This case encloses the first gear pair of a tug's drive axle and carries the motor. Distances are from the axle housing's nose face, along the large gear's axis.

- The nose is 150 mm across, with an 80 mm bore and four M10 threads at 45 degrees on a 116 mm circle. A 0.5 mm gasket goes on it.
- A bearing cup in that bore ends 7.75 mm inside the face and must be held there.
- Large gear: 156 mm over its teeth, at 25 to 55 mm. Its 54 mm hub passes into the nose.
- Small gear: 66 mm over its teeth, 105 mm level to the left as you face the nose.
- Gears and end screw reach 73 mm.
- A flat motor plate closes the far side; its screws will follow your case.
- Motor and brake: 71 kg, centred 315 mm out, 100 N m peak.
- Axle and case share oil: M20 × 1.5 filler on top, drain below.

12 a year.

The motor hangs on this case: 71 kg at 315 mm is 219 N m, or about 1.3 kN in each upper M10 screw. A welded box would need much sealing, so I sand-cast it in A356 over a core and mill both faces.

The outline is two joined circles, 106 and 66 mm in radius at the open rim. The wall there is 21 mm thick, to take seven M8 threads for the motor plate. The gears keep more than 5 mm from the wall, and the sides have 1.5 degrees of draft.

The floor is 12 mm thick. With the squeezed gasket and 10 mm screw heads that comes to 22.4 mm, just clear of the gear at 25. A spigot 8.15 mm long passes the gasket and meets the bearing cup: 7.75 mm to the cup, and 0.4 for the gasket as squeezed. A spigot of 8.25 mm, which allows for the gasket unsqueezed, lands on the cup first and leaves the gasket slack, and oil can weep out. Cups and gaskets vary by as much as that 0.1 mm, so before the spigot is milled to length, measure the cup's depth in its axle and the gasket's squeezed thickness, and make it their sum. Its 74 mm bore lets the gear's hub and the oil through. The case is 77 mm deep, which clears the end screw by 4.4 mm. Filler and drain are tapped through the thick wall, top and bottom.

The part in build123d (millimetres):

```python
"""Gear case.

z = 0 is the face that lies on the squeezed gasket, 0.4 mm out from the nose face; z runs toward the motor, x toward the small gear, and y points down.
DIFF_NOSE, GEAR_AT and CUP_END are counted from the middle of the axle housing instead.
"""

from functools import cache
from math import acos, cos, degrees, radians, sin, tan
from build123d import *

SIDES = (-1, 1)
PITCH = {4: 0.7, 5: 0.8, 6: 1, 8: 1.25, 10: 1.5, 12: 1.75, 16: 2, 18: 1, 20: 1.5, 22: 1.5, 30: 2, 52: 2, 60: 2}  # fine from M18 on
CORE = {4: 3.3, 5: 4.2, 6: 5, 8: 6.8, 10: 8.5, 12: 10.2, 16: 14, 18: 17, 20: 18.5, 22: 20.5}
CLEAR = {4: 4.5, 5: 5.5, 6: 6.6, 8: 9, 10: 11, 12: 13.5, 16: 17.5}
PILOT = 0.05
SQUEEZED_GASKET = 0.4  # 0.5 as cut
PINION_BEARING = (40, 80, 19.75)
PINION_CUP = 16
DIFF_NOSE = 227
CUP_SHOULDER_D = 74
NOSE_PCD = 116
OIL_PLUG = (20, 14)
GEAR_DRAIN_AT = (0, 105, 45)
FILLER_AT = (0, -105, 45)
MODULE = 3
GEAR_TEETH = 50
PINION_TEETH = 20
GEAR_CENTRES = MODULE * (GEAR_TEETH + PINION_TEETH) / 2
GEAR_CASE_L = 77
GEAR_CASE_BACK = 12
GEAR_CASE_R = (106, 66)
GEAR_AT = DIFF_NOSE - 4  # where the input gear starts, inside the housing's nose
CUP_END = GEAR_AT - PINION_BEARING[2] + PINION_CUP
GEAR_SPIGOT = DIFF_NOSE + SQUEEZED_GASKET - CUP_END  # nominal; it is milled to the sum measured on its axle
GEAR_CASE_HOLES = [(-95, 0), *[(x, s * y) for x, y in ((-50, 81), (40, 86), (140, 42)) for s in SIDES]]


def outline(*corners):
    """A face through corners (x, y) or (x, y, radius)."""
    if sum(a[0] * b[1] - a[1] * b[0] for a, b in zip(corners, corners[1:] + corners[:1])) < 0:
        corners = corners[::-1]
    with BuildSketch() as sketch:
        Polygon(*[c[:2] for c in corners], align=None)
        for x, y, radius in (c for c in corners if len(c) > 2):
            fillet(sketch.vertices().sort_by_distance((x, y, 0))[0], radius)
    return sketch.sketch.face()


DOWN = (Align.CENTER, Align.CENTER, Align.MAX)


def section(*corners):
    """Half the section of a round piece: corners (radius, z) or (radius, z, chamfer)."""
    points = []
    for k, corner in enumerate(corners):
        here = Vector(corner[:2])
        neighbours = (Vector(corners[k - 1][:2]), Vector(corners[(k + 1) % len(corners)][:2]))
        points += [here + (n - here).normalized() * corner[2] for n in neighbours] if len(corner) > 2 else [here]
    return Plane.XZ * outline(*[(p.X, p.Y) for p in points])


def polar(radius, angle, centre=(0, 0)):
    return centre[0] + radius * cos(radians(angle)), centre[1] + radius * sin(radians(angle))


def bolt_circle(diameter, count, start=0, centre=(0, 0)):
    return [polar(diameter / 2, start + 360 * k / count, centre) for k in range(count)]


def drill_depth(size, depth):
    return depth + 3 * PITCH[size]


@cache
def tapped(size, depth):
    """A blind tapped hole, down from z = 0."""
    core, floor = CORE[size] / 2, -drill_depth(size, depth)
    with BuildPart() as hole:
        revolve(section((0, 0), (size / 2, 0), (size / 2, -depth), (core, -depth), (core, floor), (0, floor - core * tan(radians(31)))), Axis.Z)
    return hole.part


def link_between(first, second, centres):
    """The face between the tangents of a circle at the origin and one on +x."""
    angle = degrees(acos((first - second) / centres))
    return outline(polar(first, -angle), polar(second, -angle, (centres, 0)), polar(second, angle, (centres, 0)), polar(first, angle))


NOSE_SCREWS = bolt_circle(NOSE_PCD, 4, 45)


def twin_circles(first, second, centres=GEAR_CENTRES):
    with BuildSketch() as sketch:
        Circle(first)
        with Locations((centres, 0)):
            Circle(second)
        add(link_between(first, second, centres))
    return sketch.sketch.face()


GEAR_CASE_TAP, GEAR_CASE_WALL, GEAR_PASS_D = (8, 16), 22, CUP_SHOULDER_D


def gear_case_casting(stock=0):
    with BuildPart() as case:
        rim = GEAR_CASE_L + stock
        extrude(Pos(0, 0, rim) * twin_circles(*GEAR_CASE_R), -rim - stock, taper=1.5)
        extrude(Pos(0, 0, rim) * twin_circles(*[r - GEAR_CASE_WALL + 1 for r in GEAR_CASE_R]), GEAR_CASE_BACK - rim, taper=1.5, mode=Mode.SUBTRACT)
    return case.part


with BuildPart() as case:
    add(gear_case_casting())
    Cylinder((PINION_BEARING[1] - PILOT) / 2, GEAR_SPIGOT, align=DOWN)
    Hole(GEAR_PASS_D / 2)
    with Locations(*NOSE_SCREWS):
        Hole(CLEAR[10] / 2)
    with Locations(*[(x, y, GEAR_CASE_L) for x, y in GEAR_CASE_HOLES]):
        add(tapped(*GEAR_CASE_TAP), mode=Mode.SUBTRACT)
    with Locations(Plane(FILLER_AT, z_dir=(0, -1, 0)), Plane(GEAR_DRAIN_AT, z_dir=(0, 1, 0))):
        Hole(OIL_PLUG[0] / 2, 30)

result = case.part
```
